The fixed part of a drone's outrunner motor carries the stator outside and the shaft's bearings inside. Heights are from its mounting face, on the motor's axis.

- Mount: four M4 x 14 screws from below on a 30 mm circle, passing 8 mm of mount first. A locating ring, 15.8 mm across and 1.5 mm high, enters from below.
- Bearings: two of 8 x 16 x 5 mm, with lower faces at 4 and 21.2 mm. The lower one is pushed upward by the lift.
- Stator: 20 mm bore, from 13 to 27 mm. Its winding hangs down to 8.7 mm, inside edge at 12.3 mm radius.
- Rotor: 45.5 mm inside, its lower edge at 7.5 mm.
- Three motor leads enter from one side at 4 mm height, and cooling air must get in.
- Loads: 50 N upward and 1.08 N m of torque.
- Dry outdoor use; 8,000 a year.

Both bearings and the stator must share one axis, so this is a turned part with milling after. Aluminium 6061-T6 machines easily, is light and takes M4 threads.

A 43 mm flange, 7 mm thick, stays 0.5 mm below the rotor's edge. The screws reach 6 mm into it. From it rises a column with a 23 mm shoulder that sets the stator's height. Above the shoulder the column is 19.96 mm, which leaves a film of glue in the 20 mm bore. The torque loads that bond with 108 N on 880 mm², or 0.12 MPa.

The bearing seats are 15.985 mm for a light press. Between them the bore narrows to 14.4 mm. The lower bearing pushes up against this step, so lift passes through solid metal. The open end of the lower seat also takes the mount's locating ring.

Four 14 mm scallops in the flange admit the air and the leads. They leave about 5 mm of metal beside each screw.

The part in CadQuery (millimetres):

```python
"""Motor base."""

import cadquery as cq

M4 = 4
MOTOR_PCD = 30
BASE_D, BASE_T, BASE_EDGE, BASE_SCALLOP_D, BASE_SCALLOP_R = 43, 7, 2, 14, 20
COLUMN_D, COLUMN_SHOULDER_D = 20, 23
BEARING_D = 16
BEARING_W = 5
BEARING_Z = (4, 21.2)
BEARING_SHOULDER_D = 14.4
STATOR_H = 14
STATOR_Z = 13
BEARING_PRESS = 0.015
GLUE_GAP, LEAD_IN = 0.02, 0.3


def turned(profile):
    """A solid of revolution from (radius, place along the axis) corners."""
    return cq.Workplane("XZ").polyline(profile).close().revolve(360, (0, 0, 0), (0, 1, 0))


STATOR_TOP = STATOR_Z + STATOR_H

seat, shoulder, column = (BEARING_D - BEARING_PRESS) / 2, BEARING_SHOULDER_D / 2, COLUMN_D / 2 - GLUE_GAP
lower, upper = BEARING_Z[0] + BEARING_W, BEARING_Z[1]
base = turned([(seat + LEAD_IN, 0), (BASE_D / 2 - LEAD_IN, 0), (BASE_D / 2, LEAD_IN), (BASE_D / 2, BASE_T - BASE_EDGE), (BASE_D / 2 - BASE_EDGE, BASE_T),
               (COLUMN_SHOULDER_D / 2, BASE_T), (COLUMN_SHOULDER_D / 2, STATOR_Z), (column, STATOR_Z), (column, STATOR_TOP - LEAD_IN),
               (column - LEAD_IN, STATOR_TOP), (seat + LEAD_IN, STATOR_TOP), (seat, STATOR_TOP - LEAD_IN), (seat, upper),
               (shoulder, upper), (shoulder, lower), (seat, lower), (seat, LEAD_IN)])
scallops = (
    cq.Workplane("XY")
    .polarArray(BASE_SCALLOP_R + BASE_SCALLOP_D / 2, 0, 360, 4)
    .slot2D(2 * BASE_SCALLOP_D, BASE_SCALLOP_D)
    .extrude(BASE_T)
)
motor_screws = cq.Workplane("XY").polarArray(MOTOR_PCD / 2, 45, 360, 4).circle(M4 / 2).extrude(BASE_T)

result = base.cut(scallops).cut(motor_screws)
```
